- Covers the front of a moving gantry's right leg against coolant and chips.
- Datum: u inwards from the inner face of the leg's outer cover, f forwards from the cast leg's front, z from the floor.
- Casting: M5 thread at u 168, z 1,103. It stands out to f 62 below z 595, and its foot reaches f 180 below z 480.
- Outer cover, to be joined all along: its front edge runs at f 2 from z 1,118 to 938, slopes to f 92 at z 827, drops to z 529, steps out to f 210 and ends at z 389, where a 2 mm flange turns in to u 91.
- A bellows' steel end frame lies against f 210, with M5 screws at u 220, z 540 and u 166, z 433.
- A fixed tray wall stands at u 223 from z 660 up to a rim at z 1,055. Keep a 25 mm finger gap to both.
- Under that wall a fixed drip edge hangs at u 223 down to z 634, and a fixed rail for the bellows slopes from u 268, z 660 to u 238, z 602. The foot passes both without touching. Wall, drip edge and rail belong to one welded tray, which holds ±3 mm.
- A box begins at z 1,095; close the gap below it to u 249.
- 0.8 m/s. 150 a year.

The outer cover's edge dictates the side view, so this piece follows it as one strip with bends: upper face, slope, shin, top of the foot and end face. It is 2 mm 304 stainless, laser-cut and bent, then welded along the seam. One blank leaves no cross joints for coolant to enter.

The upper faces stop at u 198, which keeps 25 mm to the tray wall. A tab reaches further in, to u 249, but starts only at z 1,080, 25 mm over the rim. A tray that is 3 mm out leaves only 22 mm at either place, so upper face, slope and shin must stop at u 195, and the tab must start at z 1,083.

The foot's top falls by about 105 mm from the tray side outwards, so chips don't lie on it. Its end face clears the casting by 28 mm. Under the tray wall it passes the drip edge at 1.7 mm and the bellows' rail at 1.5 mm, too narrow for a finger. But a tray that is 3 mm out brings both against the foot. They must be welded on last, in a gauge that holds them to 1 mm wherever the tray's wall has gone, and the tray must be lined up by them before it is screwed down. The end face has two 6.4 mm holes for pressed-in M5 nuts, because the bellows is screwed on from outside and nobody can reach behind. One 5.5 mm hole at the top takes the screw into the leg.

CAD program (FreeCAD, mm):

```python
"""Right leg front.

Drawn in the machine's place: x runs outwards from its middle, y backwards from the tray's front wall, z up from the floor.
The brief's u is 1073 - x, and its f is 1052 - y.
"""

import math
import FreeCAD as App
import Part
from FreeCAD import Vector

RIGHT = Vector(1, 0, 0)
FRONT = Vector(0, -1, 0)
BACK = Vector(0, 1, 0)
SHEET = 2
FINGER_GAP = 25
CLEAR = {3: 3.4, 4: 4.5, 5: 5.5, 6: 6.6, 8: 9, 10: 11, 12: 13.5, 16: 17.5}
CLINCH = {4: (5.4, 7.9, 2), 5: (6.4, 8.7, 2), 6: (8.7, 11, 4)}  # hole, body, height
LEG_Y = (1052, 1364)
SKIRT_X, KNEE_Z, NECK_Z = 980, 375, 625
TRAY_X = 850
RIM_Z = 1055
PLEAT_Y = 25
BELLOWS_SLOPE = ((TRAY_X, NECK_Z + 3), (SKIRT_X - SHEET, KNEE_Z + 2))
Y_FRAME_SPAN = (55, 225)
Y_FRAME_DEPTH = 50
BOX_TOE = 820
LEG_COVER_X, LEG_COVER_TOP = (875, 1075), 1118
SHIN_Y, SHIN_Z = 960, (827, 938)
SHOE_Y, SHOE_Z, SHOE_TOP = (842, 1470), (389, 529), (853, 635)


def moved(points, way, by):
    return [p + way * by for p in points]


def at_x(x, points):
    return [Vector(x, y, z) for y, z in points]


def at_y(y, points):
    return [Vector(x, y, z) for x, z in points]


def holes(points, out, d, depth=SHEET):
    """Holes into the face that looks toward out."""
    return [Part.makeCylinder(d / 2, depth, p, out * -1) for p in points]


def polygon(points):
    return Part.Face(Part.makePolygon([*points, points[0]]))


def normal_of(loop):
    total = Vector()
    for a, b in zip(loop, loop[1:] + loop[:1]):
        total = total + a.cross(b)
    return total.normalize()


def common_edge(loop, other):
    """The pair of edges that lie on one another, by their first corners, and whether they run the same way."""
    for i, (a, b) in enumerate(zip(loop, loop[1:] + loop[:1])):
        way = (b - a).normalize()
        for k, ends in enumerate(zip(other, other[1:] + other[:1])):
            along = sorted((p - a).dot(way) for p in ends)
            if all((p - a).cross(way).Length < 1e-3 for p in ends) and min(along[1], (b - a).Length) - max(along[0], 0) > 1:
                return i, k, (ends[1] - ends[0]).dot(way) > 0
    raise ValueError("The panels have no common edge")


def set_back(loop, setbacks):
    """The loop with each edge moved inward by its setback."""
    normal, out = normal_of(loop), []
    ways = [(b - a).normalize() for a, b in zip(loop, loop[1:] + loop[:1])]
    for k, corner in enumerate(loop):
        before, after = normal.cross(ways[k - 1]), normal.cross(ways[k])
        slide = (setbacks[k] - setbacks[k - 1] * before.dot(after)) / ways[k - 1].dot(after)
        out.append(corner + before * setbacks[k - 1] + ways[k - 1] * slide)
    return out


def fold(out, *panels, t=SHEET):
    """A blank bent at an inside radius of one thickness. Each panel is the outline of a face on the show side, the first
    looking toward out. Each further panel is bent from the one before it."""
    loops = [list(panel) for panel in panels]
    if normal_of(loops[0]).dot(out) < 0:
        loops[0].reverse()
    setbacks, bends = [[0] * len(loop) for loop in loops], []
    for n, loop in enumerate(loops[1:], 1):
        m = n - 1
        if common_edge(loops[m], loop)[2]:
            loop.reverse()
        i, k, _ = common_edge(loops[m], loop)
        way = (loops[m][(i + 1) % len(loops[m])] - loops[m][i]).normalize()
        angle = math.atan2(normal_of(loops[m]).cross(normal_of(loop)).dot(way), normal_of(loops[m]).dot(normal_of(loop)))
        reach = 2 * t if angle > 0 else t
        setbacks[m][i] = setbacks[n][k] = reach * math.tan(abs(angle) / 2)
        bends.append((m, i, n, k, way, angle))
    flats = [set_back(loop, backs) for loop, backs in zip(loops, setbacks)]
    solids = [polygon(flat).extrude(normal_of(flat) * -t) for flat in flats]
    for m, i, n, k, way, angle in bends:
        start, normal = flats[m][i], normal_of(flats[m])
        first = max(0, (flats[n][(k + 1) % len(flats[n])] - start).dot(way))
        last = min((flats[m][(i + 1) % len(flats[m])] - start).dot(way), (flats[n][k] - start).dot(way))
        a, b = start + way * first, start + way * last
        centre, axis = (a - normal * (2 * t), way) if angle > 0 else (a + normal * t, way * -1)
        section = polygon([a, b, b - normal * t, a - normal * t])
        solids.append(section.revolve(centre, axis, math.degrees(abs(angle))))
    return solids[0].multiFuse(solids[1:]).removeSplitter()


def flanges(points, way, depth):
    """Panels that stand on a run of edges."""
    return [[a, b, *moved([b, a], way, depth)] for a, b in zip(points, points[1:])]


def on_slope(down, deep):
    """The (x, z) of a point so far down the right Y bellows and so deep under its ridges."""
    top, low = [Vector(x, z, 0) for x, z in BELLOWS_SLOPE]
    way = (low - top).normalize()
    point = top + way * down + Vector(way.y, -way.x, 0) * deep
    return point.x, point.y


LEG_FRONT_HOLES = [(905, 1103)]
Y_FRAME_SPOTS = [(down, Y_FRAME_DEPTH - 12) for down in (80, 200)]
Y_FRAME_HOLES = [on_slope(*spot) for spot in Y_FRAME_SPOTS]


def shoe_z(x):
    """Height of the shoe's sloping top."""
    return SHOE_Z[1] + (SHOE_TOP[1] - SHOE_Z[1]) * (LEG_COVER_X[1] - x) / (LEG_COVER_X[1] - SHOE_TOP[0])


def shoe_panels(leg_y, end_y):
    """Top and end of the shoe; a Y bellows is screwed to the end."""
    x, sole = LEG_COVER_X[1] - SHEET, SHOE_Z[0] + 2 * SHEET
    slope = [(x, shoe_z(x)), SHOE_TOP]
    first, last = Y_FRAME_SPAN
    inside = [on_slope(0, PLEAT_Y - 1), on_slope(first - 15, PLEAT_Y - 1), on_slope(first, Y_FRAME_DEPTH), on_slope(last, Y_FRAME_DEPTH), (930, sole)]
    return [*flanges(at_y(leg_y, slope), BACK, end_y - leg_y), at_y(end_y, [*slope, *inside, (x, sole)])]


inner, outer, front = LEG_COVER_X[0], LEG_COVER_X[1] - SHEET, LEG_Y[0] - SHEET
tab = [(inner, RIM_Z + FINGER_GAP), (BOX_TOE + 4, RIM_Z + FINGER_GAP), (BOX_TOE + 4, LEG_COVER_TOP)]
part = fold(FRONT, at_y(front, [(outer, LEG_COVER_TOP), (outer, SHIN_Z[1]), (inner, SHIN_Z[1]), *tab]),
            *flanges(at_x(inner, [(front, SHIN_Z[1]), (SHIN_Y, SHIN_Z[0])]), RIGHT, outer - inner),
            at_y(SHIN_Y, [(inner, SHIN_Z[0]), (outer, SHIN_Z[0]), (outer, shoe_z(outer)), (inner, shoe_z(inner))]),
            *shoe_panels(SHIN_Y, SHOE_Y[0]))
part = part.cut(holes(at_y(front, LEG_FRONT_HOLES), FRONT, CLEAR[5])
                + holes(at_y(SHOE_Y[0], Y_FRAME_HOLES), FRONT, CLINCH[5][0]))

result = part
Part.show(result)
```
